Please design the bottom bar of the front truss on a field carriage. It lies level across the crop row and ties two sloping tubes together.

Measure from the bar's middle and its top face. The sloping tubes are 25 mm square steel. They stand on the top face, their centre lines 199.5 mm to either side, and lean outward 14° as they rise. Each sends a 1 mm tab down the bar's outer face, for two 4 mm rivets: 197.9 mm out and 6.5 mm down, and 194.9 mm out and 18.5 mm down. The joints are welded afterwards.

A 16 mm square strut foot is bolted on top with one M6, 82 mm to the right of the middle, seen from the front. In a bump it presses down with 200 N. Seedlings pass below, so keep the bar shallow. It lives outdoors in wet soil. We need five a year.

The bar is a beam between two tubes with one load off centre, and it has to weld to them. I use the same 25 x 1 mm square tube in S235, sawn, drilled in a jig and painted after welding.

Both ends are mitred at 14°, so they finish in line with the outer faces of the sloping tubes. The length along the middle is 418.6 mm. Two 4.2 mm rivet holes at each end go through the outer wall only.

An M6 pulled tight would dent a 1 mm wall. At 82 mm the top wall therefore has a 6.6 mm hole and the bottom wall a 10.2 mm one. A 10 mm sleeve goes in from below and stands against the top wall.

The load gives 200 × 117.5 × 281.5 / 399 = 16,600 N mm. With both holes taken off, the section modulus is about 490 mm³, so the stress is 34 MPa, far below the yield of 235 MPa.

The part in FreeCAD (millimetres):

```python
"""Front bar.

The origin is the centre of the tube at the bar's middle, 12.5 below the top face.
Seen from the front, x runs right, y down and z into the carriage; the outer wall is at z = -12.5.
RAIL_TOP and BAR_TOP are heights above the ground; the hangers are the sloping tubes.
"""

import math

import FreeCAD as App
import Part
from FreeCAD import Vector

TUBE = 25  # square tube: frame
WALL = 1
TUBE_INNER_R = 1
RAIL_TOP = 656
BAR_TOP = 188
BAR_Z = BAR_TOP - TUBE / 2
RAIL_UNDER = RAIL_TOP - TUBE
LEAN, HANGER_X = 14, 310  # the hangers lean in from this place under the rail
RIVET_HOLE = 4.2
RIVET_PITCH = 12
SLEEVE_PLAY = 0.2
SLEEVE_D, SLEEVE_BORE = 10, 6.6  # goes in through one wall and stands on the other, so that its bolt can't crush the thin tube
STRUT_ALONG = 82  # place along the bar
Y = Vector(0, 1, 0)
Z = Vector(0, 0, 1)


def rounded_bar(side, radius, x0, x1):
    box = Part.makeBox(x1 - x0, side, side, Vector(x0, -side / 2, -side / 2))
    return box.makeFillet(radius, [e for e in box.Edges if e.BoundBox.XLength > 1])


def square_tube(side, x0, x1, start=0, end=0, wall=WALL):
    """Tube along x; start and end are the mitres of its cuts."""
    outer = rounded_bar(side, TUBE_INNER_R + wall, x0 - side, x1 + side)
    inner = rounded_bar(side - 2 * wall, TUBE_INNER_R, x0 - 2 * side, x1 + 2 * side)
    a, b = side * math.tan(math.radians(start)), side * math.tan(math.radians(end))
    points = [(x0 - a, -side), (x1 - b, -side), (x1 + b, side), (x0 + a, side)]
    outline = Part.makePolygon([Vector(x, y, -side) for x, y in points + points[:1]])
    return outer.cut(inner).common(Part.Face(outline).extrude(Z * (2 * side)))


SLOPE, SLANT = math.tan(math.radians(LEAN)), math.cos(math.radians(LEAN))


def hanger_x(z):
    return HANGER_X - (RAIL_UNDER - z) * SLOPE


BAR_RIVETS = [(hanger_x(BAR_Z + s * RIVET_PITCH / 2), BAR_Z + s * RIVET_PITCH / 2) for s in (-1, 1)]
BAR_HALF = hanger_x(BAR_Z) + TUBE / 2 / SLANT


def rivet_hole(x, y):
    return Part.makeCylinder(RIVET_HOLE / 2, 2 * WALL, Vector(x, y, -TUBE / 2), Z)


def sleeve_holes(x):
    """The sleeve passes the wall on that side, its bolt the other."""
    return [
        Part.makeCylinder(SLEEVE_BORE / 2, 2 * WALL, Vector(x, -TUBE / 2, 0), Y),
        Part.makeCylinder((SLEEVE_D + SLEEVE_PLAY) / 2, 2 * WALL, Vector(x, TUBE / 2, 0), Y * -1),
    ]


holes = [rivet_hole(hand * x, BAR_Z - z) for hand in (-1, 1) for x, z in BAR_RIVETS]
holes += sleeve_holes(STRUT_ALONG)

bar = square_tube(TUBE, -BAR_HALF, BAR_HALF, LEAN, -LEAN)
for hole in holes:
    bar = bar.cut(hole)

result = bar
Part.show(result)
```
